Heights run down the beam from the nozzle's mounting face.

- Job: the core of a coaxial powder nozzle. Laser light and shield gas pass through it; cooling water and powder pass outside.
- Above: screws into an M32x1 ring that begins 2.9 mm over the mounting face, and clamps the 2.9 mm floor between. The floor's hole is 36 mm wide.
- Water jacket, 8 to 54 mm: bore of 44 mm down to 38, then narrowing to 40 mm from 44 on. Ports at 32 mm; water at 4 bar. The jacket goes on from below.
- Powder cone: starts at 54 mm with an M36x1 thread, 11.5 mm long. Powder enters at 70 mm, in a bore of 35 mm.
- Inner tip: M14x1 thread, 5 mm long; its shoulder seats at 90 mm.
- Beam: 12 mm wide at the top, 9 mm at 28 mm.
- Heat reflected from the melt pool.
- 100 a year.

All the neighbours are round and share the beam's axis, so the barrel is turned, from both ends. Brass C360 carries heat to the water and takes fine threads cleanly.

A flange of 56 mm, 8 mm thick, bears on the mounting face and gives the jacket its upper stop. Screwed on from below, the powder cone presses the jacket against it, so the jacket needs no screws.

Between 20 and 41 mm the barrel is only 32 mm across. That leaves a ring of water 6 mm deep at the ports. An O-ring groove lies on each side of it, for the 44 and the 40 mm bore. Both squeeze a 2 mm cord by a fifth. The lower ring is about 41 mm across and passes the ports in the 44 mm bore without touching them.

Below the M36 thread the barrel narrows to 20 mm and leaves the powder its room. The bore is 20 mm, then 13 from 28 mm on, clear of the beam. It ends in the M14 thread.

The part in CadQuery (millimetres):

```python
"""Nozzle barrel."""

import cadquery as cq

GLAND_W = 2.65
GLAND_SUNK = 3.2
SLIP = 0.04


def steps(z, *lengths, edge, bore=False):
    """Points (diameter, z) from z through (diameter, up to z), edges broken."""
    points = []
    for d, end in lengths:
        points += [(d, z), (d, end)]
        z = end
    side = -1 if bore else 1
    around = [(points[0][0] - side * 9, points[0][1]), *points, (points[-1][0] - side * 9, points[-1][1])]
    broken = []
    for before, (d, z), after in zip(around, points, around[2:]):
        if before[1] == z and after[0] == d and side * (d - before[0]) > 3 * edge:
            broken += [(d - 2 * side * edge, z), (d, z + edge)]
        elif after[1] == z and before[0] == d and side * (d - after[0]) > 3 * edge:
            broken += [(d, z - edge), (d - 2 * side * edge, z)]
        else:
            broken.append((d, z))
    return broken


def bores(z, *lengths, edge):
    return steps(z, *lengths, edge=edge, bore=True)


def gland(d, z):
    """The steps of a spigot for a bore of d, up to and through the groove of an O-ring at z."""
    return (d - SLIP, z - GLAND_W / 2), (d - GLAND_SUNK, z + GLAND_W / 2)


RING_D = 32
O_RINGS = (13.3, 47.3)
outside = steps(-9, (RING_D, -2), (30, 0), (56, 8), *gland(44, O_RINGS[0]), (44 - SLIP, 20), (32, 41), *gland(40, O_RINGS[1]),
                (40 - SLIP, 53), (34, 56), (36, 64), (20, 90), edge=0.3)
inside = bores(-9, (20, 28), (13, 82), (14, 90), edge=0.3)

result = (
    cq.Workplane("XZ")
    .polyline([(d / 2, z) for d, z in outside + inside[::-1]])
    .close()
    .revolve(360, (0, 0, 0), (0, 1, 0))
)
```
